- Keeps a toy quadcopter's blades off walls. Four sit on arms at right angles, so each must meet a flat wall up to 45° to either side of its arm.
- Datum: rotor axis at the body seam, z up, x outward.
- Propeller: sweeps 135 mm across, its blades between z = 19.5 and 29; the tips lie at z = 22 to 26.
- Pod cover: two seats at y = ±10.6, z = 7.1, with 3.1 mm sockets open down to z = 1.1. A 1.4 x 6 screw can enter one socket from below, its washer head at z = 1.1.
- Between the seats the cover has a hump, 14.4 mm high, of 7.2 mm radius round the axis at seat level, running 30 mm inboard and narrowing.
- Load: the 190 g aircraft at 1 m/s, 95 mJ, possibly all on one guard.
- Room: 90 mm from the rotor axis, so that the aircraft fits its carton.
- 120,000 a year. Every gram shortens the flight.

A flat wall can touch anywhere within 45°, so the rim keeps its full 78.5 mm radius to about 47° each way before the corners round off. That is 11 mm outside the blade tips. The rim lies at z = 25 to 27, near the tips' level, and the guard's inner face clears them by about 4 mm.

Three spokes leave a low hub plate, pass under the blades and sweep up to the rim. They are channels, open below, with walls of about 1 mm: stiff for their weight, and the tool pulls straight. PP suits a piece that must bend and return; whether it takes the full 95 mJ needs a test.

The plate is slotted to pass round the hump with 0.3 mm to spare. Two hollow 3 mm pegs locate it. They end at z = 1.4, 0.3 mm short of the socket ends, so the screw pulls the guard down on its seats before the washer head can meet the peg.

The model, in CadQuery:

```python
"""Guard. A hub plate, three channel spokes and a rim. The rotor's axis is z."""

import math
import cadquery as cq

DRAFT = 1
LEAST_DRAFT = 0.6
PLAY = 0.1  # by which the windows cut in above the rim's underside
LEAD_IN = 0.3
SMALL_PILOT = 1.1
SCREW_L = 6
TIP_ROOM = 0.6  # beyond the screw's tip
HUMP_R = 7.4
HUMP_TAIL_R = 5.4
HUMP_L = 30
GUARD_R, GUARD_TOP, GUARD_RIM_T, GUARD_CORNER, GUARD_ARCH = 78.5, 27, 1.8, 12, 9
GUARD_PLATE_R, GUARD_Z, GUARD_PLATE_TOP, GUARD_WALL = 13.8, 7.1, 10.9, 0.8
GUARD_UPPER = ((46, GUARD_PLATE_TOP), (64, 14.8), (73.2, GUARD_TOP))  # radius, height: the arc in which the spokes sweep up
GUARD_UNDER = ((46, GUARD_Z), (66.5, 11.8), (77.5, GUARD_TOP - GUARD_RIM_T))
SPOKE_W, SPOKE_X, SPOKE_ANGLE = 4.7, 3.5, 58.5
PEG_Y, PEG_MARK_D, PEG_MARK = 10.6, 3.8, 0.15
PEG_D, PEG_Z, PEG_LAND_Z, GUARD_PLATE_WALL = 3, 1.1, 4, 1.4  # two hollow pegs locate it in the pod cover, and one takes a screw from inside
PEG_END = PEG_Z + 0.3  # short of the socket's end, so that the screw draws the guard on to its seats


def tan(degrees):
    return math.tan(math.radians(degrees))


def both(x, y):
    return [(x, y), (x, -y)]


def turned(*points):
    """A body turned round z from a closed profile of (radius, height) points."""
    return cq.Workplane("XZ").polyline(points).close().revolve(360, (0, 0), (0, 1))


def teardrop(r, tail_r, length):
    """A round end of radius r at the origin, drawn out to a smaller one at -length."""
    sin = (r - tail_r) / length
    cos = math.sqrt(1 - sin * sin)
    head, tail = both(-r * sin, r * cos), both(-length - tail_r * sin, tail_r * cos)
    return (
        cq.Workplane("XY")
        .moveTo(*head[1])
        .threePointArc((r, 0), head[0])
        .lineTo(*tail[0])
        .threePointArc((-length - tail_r, 0), tail[1])
        .close()
        .val()
    )


def dish(profile, reach, floor=1):
    """A body round the rotor's axis, from one of the guard's profiles down to floor."""
    return (
        cq.Workplane("XZ")
        .moveTo(0, profile[0][1])
        .lineTo(*profile[0])
        .tangentArcPoint(profile[1], relative=False)
        .tangentArcPoint(profile[2], relative=False)
        .lineTo(reach, profile[2][1])
        .lineTo(reach, floor)
        .lineTo(0, floor)
        .close()
        .revolve(360, (0, 0), (0, 1))
        .rotate((0, 0, 0), (0, 0, 1), 180)
    )


def spoke_point(run, aside=0):
    """A point run along the left spoke, and aside to its left."""
    a = math.radians(SPOKE_ANGLE)
    return (run * math.cos(a) - aside * math.sin(a) + SPOKE_X, run * math.sin(a) + aside * math.cos(a))


rim_z, far = GUARD_TOP - GUARD_RIM_T, GUARD_R + 20

# the outline has its nominal size at the plate's top, and is drawn at its wide upper end
height = GUARD_TOP + 1
grow = (height - GUARD_PLATE_TOP) * tan(LEAST_DRAFT)
edge = [spoke_point(run, SPOKE_W / 2 + grow) for run in (0, 2 * far)]
corners = [(x, -y) for x, y in edge] + edge[::-1]
fan = (
    cq.Sketch()
    .polygon(corners + corners[:1])
    .push([cq.Location((0, 0, 0), (0, 0, 1), 180)])
    .circle(GUARD_R + grow, mode="i")
    .reset()
    .vertices(">Y or <Y")
    .fillet(GUARD_CORNER + grow)
    .reset()
)
outline = (
    cq.Workplane(cq.Plane((0, 0, height), (1, 0, 0), (0, 0, -1)))
    .placeSketch(fan)
    .extrude(height, taper=LEAST_DRAFT)
)

# the windows leave the spokes their nominal width at the plate's top
half = SPOKE_W / 2 - GUARD_PLATE_TOP * tan(LEAST_DRAFT)
apex = (SPOKE_X + half / tan(SPOKE_ANGLE / 2), half)
window = (
    cq.Workplane("XY")
    .polyline([apex, (far + 20, half), spoke_point(far + 20, -half)])
    .close()
    .extrude(rim_z + PLAY, taper=LEAST_DRAFT)
    .faces(">Z")
    .edges("not >X")
    .fillet(GUARD_ARCH)
)

plate = turned(
    (0, GUARD_Z),
    (GUARD_PLATE_R, GUARD_Z),
    (GUARD_PLATE_R + (GUARD_PLATE_TOP - GUARD_Z) * tan(DRAFT), GUARD_PLATE_TOP),
    (0, GUARD_PLATE_TOP),
)

guard = (
    dish(GUARD_UPPER, far)
    .cut(dish(GUARD_UNDER, far))
    .intersect(outline)
    .cut(window)
    .cut(window.mirror("XZ"))
    .union(plate)
)

# channels in the spokes' undersides
roof = dish([(r + k * GUARD_WALL / 2, z - GUARD_WALL * (k < 2)) for k, (r, z) in enumerate(GUARD_UPPER)], far)
grow = GUARD_TOP * tan(LEAST_DRAFT)
for x, angle, end in ((0, 0, GUARD_R - 6), (SPOKE_X, SPOKE_ANGLE, GUARD_R - 13), (SPOKE_X, -SPOKE_ANGLE, GUARD_R - 13)):
    channel = (
        cq.Workplane("XY")
        .center((GUARD_PLATE_R + end) / 2, 0)
        .rect(end - GUARD_PLATE_R + 2 * grow, SPOKE_W - 2 * GUARD_WALL - 0.6 + 2 * grow)
        .extrude(GUARD_TOP, taper=LEAST_DRAFT)
        .rotate((0, 0, 0), (0, 0, 1), angle)
        .translate((x, 0, 0))
    )
    guard = guard.cut(channel.intersect(roof))

# goes over the cover's hump
grow = (GUARD_PLATE_TOP - GUARD_Z) * tan(DRAFT)
slot = (
    cq.Workplane("XY", origin=(0, 0, GUARD_Z))
    .placeSketch(cq.Sketch().face(teardrop(HUMP_R + grow, HUMP_TAIL_R + grow, HUMP_L)))
    .extrude(GUARD_PLATE_TOP - GUARD_Z, taper=DRAFT)
)
guard = guard.cut(slot)

# hollows in the plate's underside
hollows = (
    cq.Sketch()
    .circle(GUARD_PLATE_R - GUARD_PLATE_WALL)
    .face(teardrop(HUMP_R + GUARD_PLATE_WALL, HUMP_TAIL_R + GUARD_PLATE_WALL, HUMP_L), mode="s")
    .rect(PEG_D + 2 * GUARD_PLATE_WALL, 2 * GUARD_PLATE_R, mode="s")
    .clean()
)
guard = guard.cut(
    cq.Workplane("XY", origin=(0, 0, GUARD_Z))
    .placeSketch(hollows)
    .extrude(GUARD_PLATE_TOP - GUARD_Z - GUARD_PLATE_WALL, taper=DRAFT)
)

peg = turned(
    (0, GUARD_Z),
    (PEG_D / 2 + (GUARD_Z - PEG_LAND_Z) * tan(LEAST_DRAFT), GUARD_Z),
    (PEG_D / 2, PEG_LAND_Z),
    (PEG_D / 2, PEG_END + LEAD_IN),
    (PEG_D / 2 - LEAD_IN, PEG_END),
    (0, PEG_END),
)
mark = turned(
    (0, GUARD_PLATE_TOP - PEG_MARK),
    (PEG_MARK_D / 2, GUARD_PLATE_TOP - PEG_MARK),
    (PEG_MARK_D / 2 + PEG_MARK * tan(DRAFT), GUARD_PLATE_TOP),
    (0, GUARD_PLATE_TOP),
)
pilot = (
    cq.Workplane("XY", origin=(0, 0, PEG_END))
    .circle(SMALL_PILOT / 2)
    .extrude(PEG_Z + SCREW_L + TIP_ROOM - PEG_END)
)
for x, y in both(0, PEG_Y):
    at = (x, y, 0)
    guard = guard.union(peg.translate(at)).cut(mark.translate(at)).cut(pilot.translate(at))

result = guard
```
